Design the sheet from which the stator core of an 8-pole servo motor is stacked. The core is 90 mm long, and 10,000 cores are needed a year.

- Flux alternates at 200 Hz at rated speed; each of twelve teeth carries up to 1.11 mWb over the core's length.
- Housing: aluminium, bore 102 mm, fitted hot at 200 °C. The core must still be tight at 110 °C, as nothing else holds it against 15 N m.
- Rotor: 63 mm outside; running gap at least 0.4 mm.
- Coils: 25 turns of 1.17 mm insulated wire round each tooth, laid in through the slot's mouth at 1.2 mm pitch, eight turns deep; slot lining 0.25 mm.
- End insulators: three 2.4 mm pegs at radius 48, at 30°, 150° and 270°, on the centre lines of teeth. Their radius scatters by 0.25 mm, yet they must centre the insulator.

At 200 Hz the core must be thin sheets, insulated from each other. M400-50A at 0.5 mm is a common grade; 180 sheets make the core, so 1.8 million a year justify a progressive die. A phosphate coat insulates them.

Teeth 8 mm wide carry 1.11 mWb / (8 × 90 mm²), about 1.5 T. The yoke takes about 0.58 of that flux on 4.2 mm at the slots' corners, so about 1.7 T. The peg holes leave less: there a tooth's flux enters the yoke through two necks of 3.0 mm, at 1.11 mWb / (2 × 3.0 × 90 mm²), about 2.1 T. That saturates the steel over a millimetre or two, so these three teeth carry slightly less flux; they are one of each phase, so the phases stay alike. The bore of 64 mm leaves a 0.5 mm gap. A 3 mm slot mouth passes the wire, and the flanks are nearly 12 mm long between their rounded ends, for eight turns.

The outline is ground to 102.18 mm. Aluminium outgrows steel by 0.11 mm at 110 °C, which leaves 0.07 mm of grip; at 200 °C the housing still slips over.

The peg holes are radial slots, 2.5 mm wide and 3.1 mm long. Their flanks centre the insulator while each peg may sit further in or out.

CAD program (build123d, mm):

```python
"""Stator lamination."""

import math
from build123d import *

STATOR_D, STATOR_BORE, STATOR_TIGHT = 102, 64, 0.18  # a shrink fit: 0.07 is left at 110 C, which holds 500 N m
LAMINATION_T = 0.5
TEETH, TOOTH_W, SLOT_FROM, SLOT_TO, SLOT_MOUTH, SLOT_R = 12, 8, 34, 46.8, 3, 0.5
PEG_R = 48
PEG_HOLE = 2.5
PEG_ANGLES = (30, 150, 270)
PEG_FLOAT = 0.3  # each hole is a radial slot: a peg floats so far in or out as its ring shrinks, and the three slots' flanks centre the ring


def lean(depth, angle):
    return depth * math.tan(math.radians(angle))


def turned_by(point, angle):
    p = Vector(*point).rotate(Axis.Z, angle)
    return p.X, p.Y


def outline(*corners, plane=Plane.XY):
    """A face from corners (x, y) or (x, y, rounding)."""
    with BuildSketch(plane) as face:
        Polygon(*[c[:2] for c in corners], align=None)
        for x, y, *rounding in corners:
            if rounding:
                fillet(face.vertices().sort_by_distance((x, y, 0))[0], rounding[0])
    return face.sketch


TIP_X = turned_by((SLOT_FROM, TOOTH_W / 2), -180 / TEETH)[0]  # the shelves under the tooth tips, in a slot that is centred on +x


def slot_corners(gap, inset=0):
    """One slot's wall from a gap at its mouth: along one tooth's tip, up its flank, across the bottom and back; the slot is centred on +x."""
    half, side = 180 / TEETH, TOOTH_W / 2 + inset
    shift = inset / math.cos(math.radians(half)) - lean(inset, half)
    bottom_shift = inset / math.cos(math.radians(half)) + lean(inset, half)
    lower = [(TIP_X + inset, -gap / 2), *(turned_by((x, side), -half) for x in (SLOT_FROM + shift, SLOT_TO - bottom_shift))]
    corners = [*lower, *[(x, -y) for x, y in lower[::-1]]]
    return [corners[0], *[(x, y, SLOT_R - inset) for x, y in corners[1:-1]], corners[-1]]


def slot_face(play=0):
    """A slot with its mouth, which is open to the bore."""
    inside, mouth = STATOR_BORE / 2 - 2, SLOT_MOUTH / 2
    return outline((inside, -mouth), *slot_corners(SLOT_MOUTH, -play), (inside, mouth))


slot = slot_face()
with BuildPart() as lamination:
    with BuildSketch():
        Circle((STATOR_D + STATOR_TIGHT) / 2)
        Circle(STATOR_BORE / 2, mode=Mode.SUBTRACT)
        with PolarLocations(0, TEETH, 180 / TEETH):
            add(slot, mode=Mode.SUBTRACT)
        with Locations(*[Rot(0, 0, a) * Pos(PEG_R, 0) for a in PEG_ANGLES]):
            SlotCenterToCenter(2 * PEG_FLOAT, PEG_HOLE, mode=Mode.SUBTRACT)
    extrude(amount=LAMINATION_T)

result = lamination.part
```
